Hub-side half of a drone arm's folding joint. Origin on the arm's axis at the fold; x outward, y sideways, z up; in mm.
- A 40 mm tube comes from the hub and is bonded in, with its end at x = -12.
- A clamping collar, 45.1 bore and 12 long, goes round the tube's seat, centred at x = -40. Its two 4 mm screws pass to the tube from the sides.
- The other half swings on an upright 6 mm pin at y = 32.5, in a fork 16.2 high with a 1 mm washer each side.
- When open, a sleeve slides over both halves. Its mouth tapers from 50.0 at x = 31 to 48.5 at x = 45.
- The arm folds 115° and must stop there.
- A rotor lifts with 165 N at x = 484.
- A 12 mm harness passes through.
- Spray; 1,800 a year.

The sleeve can only take out play if both halves together make one cone. So this half ends in half a cone, flat at y = 0, reaching x = 45. The flat is also the open stop.

I start from an extruded 6061-T6 section, a ring of 51 over 37 mm with a rib for the pin. It is sawn, turned and milled, which wastes far less than solid bar. The 37 mm bore leaves the harness free.

The tube's socket is 40.3 mm in bore, 34 mm deep and 45 mm outside. A slit, 3 x 16 mm, lets the collar shut it. Just inside the slit, 165 N x 514 mm / 3,192 mm3 = 27 MPa, even without the tube's help. The half cone sees about 18 MPa.

The rib becomes a tongue 14 mm high with a 6.05 mm hole. Above and below it, a bevel stops the arm at 115°. A fine groove ending at x = 31 shows when the sleeve is home.

CAD program (CadQuery, mm):

```python
"""Inner hinge."""

import math
import cadquery as cq

PEG_HOLE = 4.1  # passes one of the collar's 4 mm screws
FOLD_ANGLE = 115
RING_D, RING_BORE, SOCKET_D, SOCKET_BORE, SOCKET_SLIT = 51, 37, 45, 40.3, (3, 16)
PIVOT_Y = 32.5
PIVOT_D = 6.05
KNUCKLE_R = 6.5
EAR_H = 32
TONGUE_EAR_H = 14
LAP_END, LAP_GAP, LAP_CORNER_R = 45, 0.3, 4.5
CONE_START, CONE_D, CONE_END_D = 29, 50.2, 48.5  # a 3 degree cone, half of it on each hinge half
INNER_START, INNER_RING, INNER_SEAT = -46, -20, -12
OUTER_STOP = 106
COLLAR_L = 12
COLLAR_X = (INNER_START + COLLAR_L / 2, OUTER_STOP - COLLAR_L / 2)
SLEEVE_START = 31
SEAT_MARK_D, SEAT_MARK_W = 49.2, 1  # a line round both halves, which the sleeve's mouth meets when it is home


def cos(degrees):
    return math.cos(math.radians(degrees))


def sin(degrees):
    return math.sin(math.radians(degrees))


def turned(profile):
    """A solid of revolution about X from a closed list of (diameter, place along the axis)."""
    corners = [(s, d / 2) for d, s in profile]
    return cq.Workplane("XZ").polyline(corners).close().revolve(360, (0, 0, 0), (1, 0, 0))


EAR_Y = PIVOT_Y + KNUCKLE_R
LAP_BACK = -KNUCKLE_R - LAP_GAP
INNER_SOCKET = [(SOCKET_D - 1, INNER_START), (SOCKET_D, INNER_START + 0.5), (SOCKET_D, INNER_RING - 3), (RING_D - 1, INNER_RING), (2 * EAR_Y + 8, INNER_RING)]
INNER_CONE = [(CONE_END_D, LAP_END), (CONE_D, CONE_START), (CONE_D, KNUCKLE_R + 1), (2 * EAR_Y + 8, KNUCKLE_R + 1)]
INNER_BORE = [(SOCKET_BORE + 1, INNER_START), (SOCKET_BORE, INNER_START + 0.5), (SOCKET_BORE, INNER_SEAT), (RING_BORE, INNER_SEAT)]


def hinge_section(start, length):
    """The extrusion that both halves of the joint are cut from: a ring with a rib for the knuckles."""
    origin = (start, 0, 0)
    rib = cq.Workplane("YZ", origin=origin).box(EAR_Y, EAR_H, length, centered=(False, True, False))
    bore = cq.Workplane("YZ", origin=origin).circle(RING_BORE / 2).extrude(length)
    return cq.Workplane("YZ", origin=origin).circle(RING_D / 2).extrude(length).union(rib).cut(bore)


def socket_cuts(mouth, pegs):
    """The slit under a socket's mouth, the holes for its pegs, and the line that shows the sleeve's seat."""
    width, length = SOCKET_SLIT
    slit = cq.Workplane("XY", origin=(mouth, 0, 0)).slot2D(2 * length, width).extrude(-RING_D)
    peg = cq.Workplane("XZ", origin=(pegs, RING_D, 0)).circle(PEG_HOLE / 2).extrude(2 * RING_D)
    mark = [(SEAT_MARK_D, SLEEVE_START), (RING_D, SLEEVE_START), (RING_D, SLEEVE_START - SEAT_MARK_W), (SEAT_MARK_D, SLEEVE_START - SEAT_MARK_W)]
    return [slit, peg, turned(mark)]


def inner_hinge_plan(knuckle, height):
    """The inner half seen from above: with its knuckle, or above that, where a bevel stops the folded arm."""
    stop = lambda y: ((KNUCKLE_R - (y - PIVOT_Y) * sin(FOLD_ANGLE + 90)) / cos(FOLD_ANGLE + 90), y)
    stop_start = PIVOT_Y + (KNUCKLE_R - LAP_BACK * cos(FOLD_ANGLE + 90)) / sin(FOLD_ANGLE + 90)
    side = [(LAP_BACK, PIVOT_Y - KNUCKLE_R), (0, PIVOT_Y - KNUCKLE_R)] if knuckle else [stop(stop_start), stop(EAR_Y)]
    plan = cq.Workplane("XY", origin=(0, 0, -height / 2)).polyline(
        [(INNER_START, EAR_Y), (INNER_START, -RING_D), (LAP_END, -RING_D), (LAP_END, 0), (LAP_BACK, 0), *side]
    )
    rounded = [(LAP_END, 0), (LAP_BACK, 0)]
    if knuckle:
        plan = plan.threePointArc((KNUCKLE_R, PIVOT_Y), (0, EAR_Y))
        rounded.append(side[0])
    return (
        plan.close()
        .extrude(height)
        .edges("|Z")
        .filter(lambda e: any(math.dist((e.Center().x, e.Center().y), corner) < 0.01 for corner in rounded))
        .fillet(LAP_CORNER_R)
    )


half = (
    hinge_section(INNER_START, LAP_END - INNER_START)
    .intersect(turned(INNER_BORE[::-1] + INNER_SOCKET + INNER_CONE[::-1] + [(RING_BORE - 2, LAP_END), (RING_BORE - 2, INNER_SEAT)]))
    .intersect(inner_hinge_plan(False, 2 * RING_D).union(inner_hinge_plan(True, TONGUE_EAR_H)))
)
for tool in socket_cuts(INNER_START, COLLAR_X[0]):
    half = half.cut(tool)
half = half.cut(cq.Workplane("XY", origin=(0, PIVOT_Y, -RING_D)).circle(PIVOT_D / 2).extrude(2 * RING_D))

result = half
```
